Service staff change a microscope's camera from outside and turn it until its picture is square. This part joins camera and microscope.

- On the microscope side is a ring with a 42 mm bore, 8 mm deep. At the bottom is a shoulder 1 mm wide, the datum. Three M4 set screws press inward 4 mm from it.
- The camera has a C-mount: 1 inch × 32 thread, 5 mm deep, with a flange 29 mm across. Behind the thread its opening narrows to 16 mm.
- The camera's flange must stand 38 mm from the datum, square to the axis.
- Light passes through the middle to an image about 11 mm across.
- The camera weighs 90 g.
- Stray light must stay out.
- One for each of 120 microscopes a year.

The camera has to turn freely and then stay put, so the microscope end is a plain spigot, not a thread. It is 41.95 mm in diameter, 0.05 mm under the ring's bore, and three set screws grip it at any angle. At 19 mm long it stands 11 mm out of the ring, enough to hold while turning. Its end chamfer is only 0.5 mm, so it still seats on the 1 mm shoulder.

All diameters share one axis, so it is turned from 6061-T6 bar and black anodised against stray light.

Past the spigot it steps down to 33 mm and then to 29 mm, to match the camera's flange. The shoulder there is 38 mm from the seating face and sets the camera's distance. The C-mount end beyond it is 4 mm long, so it can't bottom in the camera's 5 mm before the flange seats. A thread can't be cut right up to a shoulder, and a last pitch left uncut there would stop the camera about 0.8 mm too far out. So there is a relief groove against the shoulder, 1.2 mm wide and 24 mm in diameter, which is below the thread's root and leaves a 2 mm wall over the bore. The other 2.8 mm carry the thread, about three full turns, which hold a 90 g camera easily.

The bore is 20 mm throughout. It clears the image and leaves a 2.2 mm wall under the thread.

CAD program (CadQuery, mm):

```python
"""Camera adapter."""

import cadquery as cq

CAMERA_TUBE_D = 42
ADAPTER_X = -269
CAMERA_X = -307
C_MOUNT_D = 25.4
RELIEF_D, RELIEF_WIDTH = 24, 1.2  # between flange and thread, so that the camera seats


def turned(profile):
    """Revolves corners (diameter, z) about z."""
    return cq.Workplane("XZ").polyline([(d / 2, z) for d, z in profile]).close().revolve(360, (0, 0), (0, 1))


d, end = CAMERA_TUBE_D - 0.05, ADAPTER_X - CAMERA_X
adapter = turned([(20, 0), (d - 1, 0), (d, 0.5), (d, 19), (d - 5, 22), (33, 22), (33, 29), (29, 31), (29, end), (RELIEF_D, end), (RELIEF_D, end + RELIEF_WIDTH),
                  (C_MOUNT_D, end + RELIEF_WIDTH), (C_MOUNT_D, end + 3.5), (C_MOUNT_D - 1, end + 4), (20, end + 4)])

result = adapter
```
